This piece closes the gear train of a miniature servo and carries the output shaft's upper bearing. Heights are from the joint with the body, x from the centre of the shared 15.2 × 8 mm outline.

- Centre on two lands of the body: together 6.36 mm wide, round ends about x −3.6 and 3.85, up to 3.1 mm high.
- Bearing at x −3.6: 5.23 mm outside, height 5.45 to 7.2, about 58 N sideways. The 3.99 mm shaft passes out; its horn starts at 7.65.
- Steady two gear pins: 0.8 mm at x 0.4, top at 6.45; 0.6 mm at x 4, top at 4.3.
- Clear the gears: radius 3.13 at x −3.6 to height 5.4; radius 2.95 at x 4 to 1.85, its pinion to 3.25; radius 2.98 at x 0.4 to 3.15, its pinion of radius 1.25 to 5.35; a 1.4 mm shim at x 0.4 ends at 5.5.
- M1 × 6 screws at (6.75, 3.15) and (−6.75, −3.15) reach 2 mm into the body.
- Lasting black finish, grit outside, 10,000 a year.

Bearing seat, pin holes and cavity must agree with one another, so they are milled in one clamping from 6061-T6 bar. The piece is then anodised black. The layer, about 0.01 mm thick, grows half outward and so narrows every bore by 0.01 mm, which is all the play of the pin holes. The sizes drawn are therefore those after anodising: seat, pin holes and cavity are milled 0.01 mm wider.

The cavity is 6.4 mm wide and slips over the lands with 0.02 mm all round. It has two depths: 3.3 mm on the right and 5.5 mm on the left. The shallow side leaves solid metal for the 0.6 mm pin's hole. Side walls are 0.8 mm, the right end 0.55 mm, and the wall at the left notch 0.4 mm.

The bearing is pressed into a 5.2 mm H7 seat from inside, against a 0.45 mm shoulder, so a pull on the horn cannot draw it out. A 7.4 mm boss leaves 1.1 mm of wall round it. The 0.8 mm pin ends above the 6.1 mm roof, so a 4.4 mm hump covers its hole with 0.45 mm of metal.

The screw heads sit in corner notches 4 mm above the joint, which leaves 2 mm of a 6 mm screw for the body.

CAD program (CadQuery, mm):

```python
"""Gear cover. Z starts at the servo's base, so the joint with the body lies at z = 13.8."""

import math
import cadquery as cq

WIDTH, THICK, CORNER_R = 15.2, 8, 0.5
DECK = 13.8  # seam between body and gear cover
SHOULDER = 17.8
ROOF = 19.9
HUMP_TOP = 21.1
BOSS_TOP = 21.45
BOSS_D, HUMP_D, HUMP_BLEND = 7.4, 4.4, 1.1
ROOF_FROM, ROOF_BLEND = -5.2, 2  # where the roof's sides turn in toward the boss
ROOF_BEVEL, BEVEL_FROM = 0.4, 0.8
EDGE, LEAD_IN = 0.25, 0.15  # how far outside the walls the cones that end the bevel have their apexes; chamfers where pieces go together
COVER_SCREW_CLEAR = 1.1
COVER_SCREW_INSET, COVER_NOTCH_R = 0.85, 0.85
COVER_SCREWS = [(side * (WIDTH / 2 - COVER_SCREW_INSET), side * (THICK / 2 - COVER_SCREW_INSET)) for side in (1, -1)]
MODULE_2, PINION_2, WHEEL_3 = 0.16, 9, 36  # module and tooth counts of each mesh
MODULE_3, PINION_3, OUTPUT_WHEEL = 0.2, 10, 30
OUTPUT_X = -3.6
MIDDLE_X = OUTPUT_X + MODULE_3 * (PINION_3 + OUTPUT_WHEEL) / 2
STUB_X = MIDDLE_X + MODULE_2 * (PINION_2 + WHEEL_3) / 2
CLOSE = 0.01
END_PLAY = 0.05
SHIM_T = 0.1
OUTPUT_FACE = 2.1
LENGTH_1 = 2.1
LENGTH_2 = 1.9
LENGTH_3 = 3.3
GEAR_FLOOR = 13.55
BRIDGE_TOP = 14.95
PIN_D = 0.8
PIN_HOLE_DEEP = 1.35
STUB_D = 0.6
STUB_COLLAR_T = 0.15
STUB_HOLE_DEEP = 1.35
GEAR_1_Z = GEAR_FLOOR + SHIM_T + END_PLAY
GEAR_2_Z = BRIDGE_TOP + STUB_COLLAR_T + END_PLAY
GEAR_3_Z = GEAR_1_Z + LENGTH_1 + END_PLAY
OUTPUT_GEAR_Z = 17.1
CHAMBER_R = 3.2
CHAMBER_END = 3.85
DOME_END = -0.4
CHAMBER_STEP, CHAMBER_TOP = GEAR_2_Z + LENGTH_2 + END_PLAY, GEAR_3_Z + LENGTH_3 + END_PLAY + SHIM_T
BOSS_BUSH_D = 5.2
BOSS_BUSH_L = 1.75
BOSS_HOLE_D = 4.2
BOSS_BUSH_TOP = OUTPUT_GEAR_Z + OUTPUT_FACE + END_PLAY + BOSS_BUSH_L


def polar(radius, degrees):
    return radius * math.cos(math.radians(degrees)), radius * math.sin(math.radians(degrees))


def chamber(top, end=CHAMBER_END):
    return (
        cq.Workplane("XY")
        .center((OUTPUT_X + end) / 2, 0)
        .slot2D(end - OUTPUT_X + 2 * CHAMBER_R, 2 * CHAMBER_R)
        .extrude(top)
    )


def roof():
    """Full width on the right; on the left it closes round the boss."""
    r, reach = BOSS_D / 2, (ROOF_FROM - OUTPUT_X, THICK / 2)
    x, y = polar(r, math.degrees(math.atan2(reach[1], reach[0]) + math.acos(r / math.hypot(*reach))))
    left = (
        cq.Workplane("XY", origin=(0, 0, SHOULDER))
        .moveTo(OUTPUT_X + x, y)
        .threePointArc((OUTPUT_X - r, 0), (OUTPUT_X + x, -y))
        .lineTo(ROOF_FROM, -THICK / 2)
        .lineTo(BEVEL_FROM, -THICK / 2)
        .lineTo(BEVEL_FROM, THICK / 2)
        .lineTo(ROOF_FROM, THICK / 2)
        .close()
        .extrude(ROOF - SHOULDER)
        .edges("|Z")
        .filter(lambda e: abs(e.Center().x - ROOF_FROM) < 0.01)
        .fillet(ROOF_BLEND)
    )
    for side in (1, -1):  # the bevel runs out beside the hump
        apex = cq.Vector(BEVEL_FROM, side * (THICK / 2 + EDGE), ROOF - ROOF_BEVEL - EDGE)
        left = left.cut(cq.Workplane(obj=cq.Solid.makeCone(0, 1, 1, apex)))
    right = (
        cq.Workplane("XY", origin=(BEVEL_FROM, 0, SHOULDER))
        .box(WIDTH / 2 - BEVEL_FROM, THICK, ROOF - SHOULDER, centered=(False, True, False))
        .edges("|Z and >X")
        .fillet(CORNER_R)
        .faces(">Z")
        .edges("not <X")
        .chamfer(ROOF_BEVEL)
    )
    return left.union(right)


def hump():
    height = HUMP_TOP - ROOF
    return (
        cq.Workplane("XY", origin=(OUTPUT_X, 0, ROOF))
        .circle(BOSS_D / 2)
        .extrude(height)
        .union(cq.Workplane("XY", origin=(MIDDLE_X, 0, ROOF)).circle(HUMP_D / 2).extrude(height))
        .edges("|Z")
        .filter(lambda e: abs(e.Center().y) > 1)
        .fillet(HUMP_BLEND)
    )


def notches(screws, radius):
    """Room for the screws' heads, open to both sides of their corners."""
    return (
        cq.Workplane("XY", origin=(0, 0, SHOULDER))
        .pushPoints([(x + math.copysign(radius, x), y + math.copysign(radius, y)) for x, y in screws])
        .rect(4 * radius, 4 * radius)
        .extrude(BOSS_TOP)
        .edges("|Z")
        .fillet(radius)
    )


def drilled(diameter, depth, lead=0.0):
    """A blind hole from the origin along +Z, as deep as the drill's 118 degree point; a lead-in widens its mouth."""
    r = diameter / 2
    return (
        cq.Workplane("XZ")
        .polyline([(0, 0), (r + lead, 0), (r, lead), (r, depth - r / math.tan(math.radians(59))), (0, depth)])
        .close()
        .revolve(360, (0, 0, 0), (0, 1, 0))
    )


cover = (
    cq.Workplane("XY", origin=(0, 0, DECK))
    .box(WIDTH, THICK, SHOULDER - DECK, centered=(True, True, False))
    .edges("|Z")
    .fillet(CORNER_R)
    .union(roof())
    .union(hump())
)
boss = (
    cq.Workplane("XY", origin=(OUTPUT_X, 0, HUMP_TOP))
    .circle(BOSS_D / 2)
    .extrude(BOSS_TOP - HUMP_TOP)
    .faces(">Z")
    .edges()
    .chamfer(LEAD_IN)
)
cover = cover.union(boss).cut(notches(COVER_SCREWS, COVER_NOTCH_R))

# Gear chamber, taller over the last mesh
cover = cover.cut(chamber(CHAMBER_STEP)).cut(chamber(CHAMBER_TOP, end=DOME_END))
mouth = cover.faces("<Z").val().innerWires()[0]
cover = cover.newObject(mouth.Edges()).chamfer(LEAD_IN)

# Bush seat and hole through the boss
bore = (
    cq.Workplane("XZ", origin=(OUTPUT_X, 0, 0))
    .polyline([
        (0, DECK),
        (BOSS_BUSH_D / 2 + LEAD_IN, DECK),
        (BOSS_BUSH_D / 2 + LEAD_IN, CHAMBER_TOP),
        (BOSS_BUSH_D / 2, CHAMBER_TOP + LEAD_IN),
        (BOSS_BUSH_D / 2, BOSS_BUSH_TOP),
        (BOSS_HOLE_D / 2, BOSS_BUSH_TOP),
        (BOSS_HOLE_D / 2, BOSS_TOP),
        (0, BOSS_TOP),
    ])
    .close()
    .revolve(360, (0, 0, 0), (0, 1, 0))
)
screw_holes = (
    cq.Workplane("XY", origin=(0, 0, DECK))
    .pushPoints(COVER_SCREWS)
    .circle(COVER_SCREW_CLEAR / 2)
    .extrude(SHOULDER - DECK)
)
cover = (
    cover.cut(bore)
    .cut(drilled(PIN_D + CLOSE, PIN_HOLE_DEEP, lead=LEAD_IN).translate((MIDDLE_X, 0, CHAMBER_TOP)))
    .cut(drilled(STUB_D + CLOSE, STUB_HOLE_DEEP, lead=LEAD_IN).translate((STUB_X, 0, CHAMBER_STEP)))
    .cut(screw_holes)
)

result = cover
```
